This is the tyre of a small classroom robot that drives on smooth desks and must pull with very little weight on its wheels, never more than 1 N each. It goes on a plastic rim 36 mm across and 9 mm wide. In the rim's middle plane stands a bead 0.8 mm high and 2 mm wide, and the rim's outer edges are chamfered by 0.6 mm. Over the tread it should measure 42 mm, give or take 1 mm, because that sets the height of the axle. It must stay on by itself, yet come off by hand. Two go on each robot: 20,000 a year.

Grip under a light load asks for soft rubber, so this is natural rubber, pressed and cured in a two-part mould.

The free bore is 35.2 mm, so the rim stretches it by 2.3 %, and a groove 0.9 mm deep drops over the bead. Stretch and bead together hold it without glue. On the rim the tread grows by about 0.3 mm in radius, which the axle height allows.

The tread is crowned by 0.4 mm, so it touches near its middle. Two rows of 30 slanted grooves, 0.8 mm wide, are staggered by half a pitch. A narrow groove runs round the centre, and the mould parts at its bottom, so any flash stays below the running surface. The grooves are shallow enough for the rubber to be stripped out of the mould without slides.

The part in CadQuery (millimetres):

```python
"""Tyre."""

import math

import cadquery as cq

TYRE_R = 21
TYRE_W = 9
TREAD_COUNT, TREAD_W, TREAD_DEPTH, TREAD_SLANT, CROWN_DROP = 30, 0.8, 0.6, 28, 0.4
RIM_R = 18
BEAD_H, BEAD_W, TYRE_STRETCH = 0.8, 2, 0.4
SIDES = (1, -1)

half, seat, shoulder = TYRE_W / 2, RIM_R - TYRE_STRETCH, TYRE_R - CROWN_DROP
bore = seat + BEAD_H + 0.1
crown_r = ((half - 0.3) ** 2 + CROWN_DROP**2) / (2 * CROWN_DROP)
mid_z = (half + 0.3) / 2  # a point halfway along the crown arc
mid_r = TYRE_R - crown_r + math.sqrt(crown_r**2 - (mid_z - 0.3) ** 2)

tyre = (
    cq.Workplane("XZ")
    .moveTo(bore, BEAD_W / 2 - 0.2)
    .lineTo(seat, BEAD_W / 2 + 0.1)
    .lineTo(seat, half - 0.8)
    .lineTo(RIM_R + 0.1, half)
    .lineTo(shoulder, half)
    .threePointArc((mid_r, mid_z), (TYRE_R, 0.3))
    .lineTo(TYRE_R - TREAD_DEPTH, 0.25)
    .lineTo(TYRE_R - TREAD_DEPTH, -0.25)
    .lineTo(TYRE_R, -0.3)
    .threePointArc((mid_r, -mid_z), (shoulder, -half))
    .lineTo(RIM_R + 0.1, -half)
    .lineTo(seat, -(half - 0.8))
    .lineTo(seat, -(BEAD_W / 2 + 0.1))
    .lineTo(bore, -(BEAD_W / 2 - 0.2))
    .close()
    .revolve(360, (0, 0, 0), (0, 1, 0))
)

for s in SIDES:  # two staggered rows of slanted grooves
    groove = (
        cq.Workplane("XY")
        .box(2, TREAD_W, half + 1.3, centered=(False, True, True))
        .rotate((0, 0, 0), (1, 0, 0), s * TREAD_SLANT)
        .translate((0, 0, s * (half / 2 + 0.3)))
        .val()
    )
    grooves = (
        cq.Workplane("XY")
        .polarArray(TYRE_R - TREAD_DEPTH - 0.15, s * 90 / TREAD_COUNT, 360, TREAD_COUNT)
        .eachpoint(lambda loc: groove.moved(loc))
    )
    tyre = tyre.cut(grooves)

result = tyre
```
